The tail rotor of a rented three-rotor aircraft needs one part that carries its motor, guards its blades at the sides and joins it to the fuselage; 3,000 are needed a year. Taking the rotor's axis and the motor's seat as datum, the motor is 18 mm across with four M2 threads on a 12 mm circle, and its blades sweep 101.6 mm between 18 and 25 mm above the seat. Ahead of the axis two tail prongs stand 7.2 mm apart, with a 2 mm tapping screw across them at 14.7 mm and 2 mm pins at 20.5 and 26 mm, all 4.7 mm below the seat; a 5 mm long, 4 mm thick spacer on the screw takes the clamping, three 1.5 mm motor wires must get forward between the prongs, and the outer edge takes a 20 N push.

Ring, motor cup, two spokes and arm are one PC-ABS moulding, which bends before it cracks and needs no joints.

The ring is 105.6 mm inside at its bottom, about 2 mm clear of the blade tips. Its wall is only 1.3 mm, so its top is rolled outward and down into a lip, which stiffens it against a push. The motor sits in a cup on four screws. Two spokes, hollow underneath to keep their walls at 1.2 mm, and the arm hold the ring at three places.

The arm is a channel open underneath. The wires run forward in it, and its two cheeks go down between the prongs, 7.2 mm apart, with holes for the screw and both pins. The spacer slides up between the cheeks into a seat in line with the screw, so tightening clamps solid material and doesn't squeeze the cheeks together. Two bridges tie the cheeks together where windows open the arm's back. Two slides in the mould form the cross holes.

The part in build123d (millimetres):

```python
"""Rear guard. The origin is on the rotor's axis, 14.3 mm above the motor's seat; z runs up, and x forward along the arm.

TAIL_SCREW and TAIL_PINS are y (aft) and z in the aircraft, where the rotor's axis stands at y = REAR_Y.
The two front guards share this code: their arms hold a tilt shaft, which the rear one doesn't have.
"""

import math
from build123d import *

POD_X, REAR_Y = 89, 192
WALL = 1.2
DRAFT = 0.7
LEAD_IN = 0.4
CLEAR = 2.2
TAIL_SCREW = (177.3, -19)
TAIL_PINS, TAIL_PIN_D = [(166, -19), (171.5, -19)], 2  # the right shell has both, and holds the rear guard while the left one goes on
TAIL_SPACER = 5  # pinched in a seat between the rear guard's cheeks, so that the screw clamps them solid
PIVOT_END, PIVOT_D = 34.4, (16.4, 14.6)
RING_OUT, RING_IN, RING_TOP, RING_BOTTOM, LIP_BOTTOM, RING_WALL = 59, 52.8, 10.5, -2, 4.3, 1.3
PAD_D, PAD_BOTTOM, MOTOR_Z, CUP_TOP = 23, -16.7, -14.3, -7
MOTOR_PCD = 12  # four M2, the pattern of 13 mm stators
SPOKE_WIDTH, ARM_WIDTH = 5.2, 6.7
ARM_TOP = [(10.4, CUP_TOP), (12, CUP_TOP), (13, 2.3), (34, 2.3), (40, 3), (53.6, 3)]  # the blades pass 1.8 or more above it
SPOKE_TOP = [(10.4, -12.6), (44, 1.8), (53.6, 1.8)]
SPOKE_BOTTOM = [(10.4, PAD_BOTTOM), (13, PAD_BOTTOM), (46, RING_BOTTOM), (53.6, RING_BOTTOM)]
ARM_BOTTOM = [(10.4, PAD_BOTTOM), (12, PAD_BOTTOM), (20, -14.5), (22, -8.5), (38, -3.2), (53.6, -3.2)]
REAR_ARM_BOTTOM = [(10.4, PAD_BOTTOM), (11.7, PAD_BOTTOM), (12.2, -22.4), (28, -22.4), (30, -6), (38, -3.2), (53.6, -3.2)]
KEY_SEAT = 3.8  # from the shaft's axis to the head of a key screw
BRIDGES = [(17.5, 25.5, -KEY_SEAT), (46.5, 50.5, -3.2)]  # from, to, underside
FOOT_Z, LOCK_R = -6, 21.5
LEAD_NOTCH = (35, 3.3)  # angle from the arm, width: open at the top, so that a front motor lifts out with its lead
SHAFT_D = 3.99
FLAT = 1.2
BACK, BACK_FROM = 1, 48.5  # the flat on top, under the arm's low back
SHIM = 0.4
LUG_ANGLE = 14
STOP_R = 5.6
STOP_DEPTH = 1.8


def cone(start, end, d, draft=DRAFT):
    """A round body of diameter d at start, which widens toward end."""
    run = Vector(end) - Vector(start)
    plane, wider = Plane(start, z_dir=run), run.length * math.tan(math.radians(draft))
    return Solid.make_cone(d / 2, d / 2 + wider, run.length, plane) if draft else Solid.make_cylinder(d / 2, run.length, plane)


def pin(y, z, x0, x1, d, draft=DRAFT):
    return cone((x0, y, z), (x1, y, z), d, draft)


def post(x, y, z0, z1, d, draft=DRAFT):
    return cone((x, y, z0), (x, y, z1), d, draft)


def lead_in(mouth, inward, d, size=LEAD_IN):
    """The chamfer at the mouth of a bore."""
    return cone(Vector(mouth) + Vector(inward) * size, mouth, d, 45)


def sector(inner, outer, half_angle, x0, x1):
    """Part of a ring round the x axis, half_angle to each side of the top."""
    return Solid.revolve(Face(Wire.make_polygon([(x0, 0, inner), (x1, 0, inner), (x1, 0, outer), (x0, 0, outer)])), 2 * half_angle, Axis.X).rotate(Axis.X, -half_angle)


def slab(plane, outline, start, end):
    """An outline in a plane, drawn out from start to end along its normal."""
    return Solid.extrude(plane.offset(start) * Face(Wire.make_polygon(outline)), plane.z_dir * (end - start))


def block(x0, x1, y0, y1, z0, z1, draft=0.0):
    """A box that widens from z0 toward z1."""
    if not draft:
        return Solid.make_box(x1 - x0, y1 - y0, abs(z1 - z0), Plane((x0, y0, min(z0, z1))))
    more = abs(z1 - z0) * math.tan(math.radians(draft))
    return Solid.make_loft([Wire.make_polygon([(x0 - m, y0 - m, z), (x1 + m, y0 - m, z), (x1 + m, y1 + m, z), (x0 - m, y1 + m, z)])
                            for z, m in ((z0, 0), (z1, more))], ruled=True)


def beam(outline, width, draft=DRAFT):
    """A side outline (radius, z) as a beam that is width wide at z = 0 and widens downward."""
    half = lambda z: width / 2 - z * math.tan(math.radians(draft))
    return slab(Plane.XZ, outline, -5, 5) & slab(Plane.YZ, [(-half(-30), -30), (half(-30), -30), (half(12), 12), (-half(12), 12)], 0, 60)


def spoke_channel():
    (r0, z0), (r1, z1), _ = SPOKE_TOP
    return beam([(12.4, -25), (12.4, z0 - 0.4), (r1 + 0.3, z1 - WALL), (51.7, z1 - WALL), (51.7, -25)], SPOKE_WIDTH - 2 * WALL)


def arm_channel():
    """Open underneath: it takes the tilt shaft, or the rear motor's wires."""
    bore, step = SHAFT_D + 0.06, POD_X - BACK_FROM - 0.3
    with BuildPart() as channel:
        add(beam([(8.5, -26), (8.5, 0), (55, 0), (55, -26)], bore))
        add([pin(0, 0, step, 55, bore, 0), block(12, step, -bore / 2, bore / 2, 0, BACK + 0.03)])
    return channel.part


def spacer_seat():
    """The tail spacer slides up between the rear guard's cheeks until it stops in line with the screw."""
    r, z, half = REAR_Y - TAIL_SCREW[0], TAIL_SCREW[1], TAIL_SPACER / 2 - 0.02
    return cone((r, -half, z), (r, half, z), 4.05, 0) + block(r - 2.025, r + 2.025, -half, half, z, -26, DRAFT)


def motor_screws():
    return [(MOTOR_PCD / 2 * math.cos(a), MOTOR_PCD / 2 * math.sin(a)) for a in map(math.radians, (45, 135, 225, 315))]


def tail_holes():
    return [(TAIL_SCREW, CLEAR), *((at, TAIL_PIN_D + 0.1) for at in TAIL_PINS)]


front = False

bead = (RING_OUT - RING_IN - 0.2) / 2
mid_r, mid_z, bore = RING_OUT - bead, RING_TOP - bead, SHAFT_D + 0.06
with BuildPart() as spoke:
    add(beam([*SPOKE_TOP, *SPOKE_BOTTOM[::-1]], SPOKE_WIDTH))
    add(spoke_channel(), mode=Mode.SUBTRACT)
    for z, r, deep, wide in ((RING_BOTTOM, 52.8, 2.2, SPOKE_WIDTH), (FOOT_Z, 53.4, 1.2, 3)):
        with BuildSketch(Plane.XY.offset(z)), Locations((r, 0)):
            Rectangle(deep, wide)
    loft()
    add(beam([(53.5, FOOT_Z), (54.6, FOOT_Z), (58.3, LIP_BOTTOM), (58.3, 8.5), (mid_r, 9.9), (53.5, 8.5)], 1.3, -DRAFT))
with BuildPart() as guard:
    with BuildSketch(Plane.XZ):
        with BuildLine():
            Polyline((mid_r - bead, mid_z), (RING_IN, RING_BOTTOM), (RING_IN + RING_WALL, RING_BOTTOM), (mid_r - bead + RING_WALL, mid_z))
            ThreePointArc((mid_r - bead + RING_WALL, mid_z), (mid_r, RING_TOP - RING_WALL), (RING_OUT - RING_WALL, mid_z))
            Polyline((RING_OUT - RING_WALL, mid_z), (RING_OUT - RING_WALL + 0.05, LIP_BOTTOM), (RING_OUT + 0.05, LIP_BOTTOM), (RING_OUT, mid_z))
            ThreePointArc((RING_OUT, mid_z), (mid_r, RING_TOP), (mid_r - bead, mid_z))
        make_face()
    revolve(axis=Axis.Z)
    add(post(0, 0, CUP_TOP, PAD_BOTTOM, PAD_D - 0.2))
    add([spoke.part.rotate(Axis.Z, turn) for turn in (120, 240)])
    add(beam([*ARM_TOP, *(ARM_BOTTOM if front else REAR_ARM_BOTTOM)[::-1]], ARM_WIDTH))
    add(post(0, 0, MOTOR_Z, CUP_TOP + 1, PAD_D - 2.8), mode=Mode.SUBTRACT)
    add(arm_channel(), mode=Mode.SUBTRACT)
    # Two bridges tie the cheeks together; the mould reaches them through windows in the arm's back. In a front guard they also carry the shaft, and the one nearer the motor is a key for its flat.
    for (start, end, under), top in zip(BRIDGES, (-FLAT, 0)):
        add(block(start, end, -2.4, 2.4, under, top) - pin(0, 0, 30, 55, bore, 0))
        add(block(start - 0.5, end + 0.5, -bore / 2, bore / 2, 0, ARM_TOP[-1][1] + 1), mode=Mode.SUBTRACT)
    for x, y in motor_screws():
        add([post(x, y, PAD_BOTTOM, MOTOR_Z, CLEAR, 0), post(x, y, PAD_BOTTOM, PAD_BOTTOM + 0.8, 4.3, 0)], mode=Mode.SUBTRACT)
    if front:
        add(post(0, 0, PAD_BOTTOM, MOTOR_Z, 3, 0), mode=Mode.SUBTRACT)
        add([post(LOCK_R, 0, -KEY_SEAT, 0, CLEAR, 0), lead_in((POD_X - PIVOT_END - SHIM, 0, 0), (-1, 0, 0), bore, 0.3)], mode=Mode.SUBTRACT)
        add(pin(0, 0, 54.4, 61, PIVOT_D[0] - 0.4, 0), mode=Mode.SUBTRACT)  # the lip clears the shell's boss
        add(sector(STOP_R + 0.25, RING_TOP, LUG_ANGLE, RING_IN + WALL, POD_X - PIVOT_END + STOP_DEPTH - 0.3) & post(0, 0, 0, RING_TOP - 1, 2 * RING_OUT, 0))
        angle, width = LEAD_NOTCH
        add(block(9, 13, -width / 2, width / 2, MOTOR_Z, CUP_TOP + 1, DRAFT).rotate(Axis.Z, angle), mode=Mode.SUBTRACT)
    else:
        add([spacer_seat(), *(cone((REAR_Y - y, -5, z), (REAR_Y - y, 5, z), d, 0) for (y, z), d in tail_holes())], mode=Mode.SUBTRACT)

result = guard.part
```
